Each side of a grapple's outer jaw has a pin that sticks inwards and carries the end of a link. Distances run inwards from the jaw's outer face.

- 0 to 16 mm: the jaw, with a 25 mm H7 hole.
- 16 to 17 mm and 47 to 48 mm: steel washers, 25 × 35 × 1.
- 17.5 to 46.5 mm: the link's boss, with a 25 mm bronze bush.
- Then a DIN 471 circlip, 25 × 1.2.
- 55 mm: the frame, which passes the pin's end when the jaws shut.

Up to 10 mm may stand outside the jaw. The link pulls with up to 20 kN at 32 mm and swings at each grip, often short of grease. A hire yard must be able to change the pin with a press, without welding. 400 a year.

The pin is held at one end only. The link pulls 16 mm beyond the seat: 20 kN × 16 mm ÷ 1,527 mm³ = 210 MPa. Strength alone would allow a softer steel, but the bush needs a hard, smooth surface. So it is 42CrMo4, turned, hardened and ground.

Two diameters do two jobs. The first 16 mm is 25.04 mm and presses into the jaw; the rest is 24.96 mm and runs in the bush. The smaller end passes freely through the hole before the press fit starts, helped by a 1 mm chamfer.

A head 40 mm across and 5 mm thick stops the pin at the right depth. A small relief beside it, 23.9 mm in diameter, lets the grinding wheel run out. The circlip's groove starts at 48 mm, against the last washer. The pin ends at 52 mm, 3 mm short of the passing frame.

The model, in CadQuery:

```python
"""Stub pin."""

import cadquery as cq

PLATE = 6
WIDE_W = 200
EDGE = 0.5  # broken edges
LEAD = 1  # lead-in chamfers
PIN_HOLE = 25  # H7
PIN_D = PIN_HOLE - 0.04  # f7
HEAD_T = 5
RELIEF_R, RELIEF_D = 0.5, 23.9  # for the grinding wheel
STUB_HEAD_D = 40
STUB_SEAT_D = PIN_HOLE + 0.04  # s6: the hardened stub pin is pressed into the jaw, and out again when worn
DOUBLER_T = 10
SHIM_T = 1
CLIP_GROOVE = 23.9
CLIP_SLOT = 1.3
ROD_EYE_L = 106
STUB_SEAT_L = PLATE + DOUBLER_T
STUB_CLIP = (WIDE_W - ROD_EYE_L) / 2 + SHIM_T  # from the head to the circlip's groove
STUB_L = STUB_CLIP + 4

STUB_OUTSIDE = [
    (STUB_HEAD_D / 2 - EDGE, -HEAD_T),
    (STUB_HEAD_D / 2, -HEAD_T + EDGE),
    (STUB_HEAD_D / 2, 0),
    (STUB_SEAT_D / 2, 0),
    (STUB_SEAT_D / 2, STUB_SEAT_L),
    (PIN_D / 2, STUB_SEAT_L),
    (PIN_D / 2, STUB_CLIP),
    (CLIP_GROOVE / 2, STUB_CLIP),
    (CLIP_GROOVE / 2, STUB_CLIP + CLIP_SLOT),
    (PIN_D / 2, STUB_CLIP + CLIP_SLOT),
    (PIN_D / 2, STUB_L - LEAD),
    (PIN_D / 2 - LEAD, STUB_L),
]

pin = (
    cq.Workplane("XZ")
    .polyline([(0, -HEAD_T), *STUB_OUTSIDE, (0, STUB_L)])
    .close()
    .revolve(360, (0, 0, 0), (0, 1, 0))
)

# A round-bottomed groove beside the pin's shoulder.
relief = (
    cq.Workplane("XZ")
    .moveTo(RELIEF_D / 2 + 2 * RELIEF_R, RELIEF_R)
    .slot2D(4 * RELIEF_R, 2 * RELIEF_R)
    .revolve(360, (0, 0, 0), (0, 1, 0))
)

result = pin.cut(relief)
```
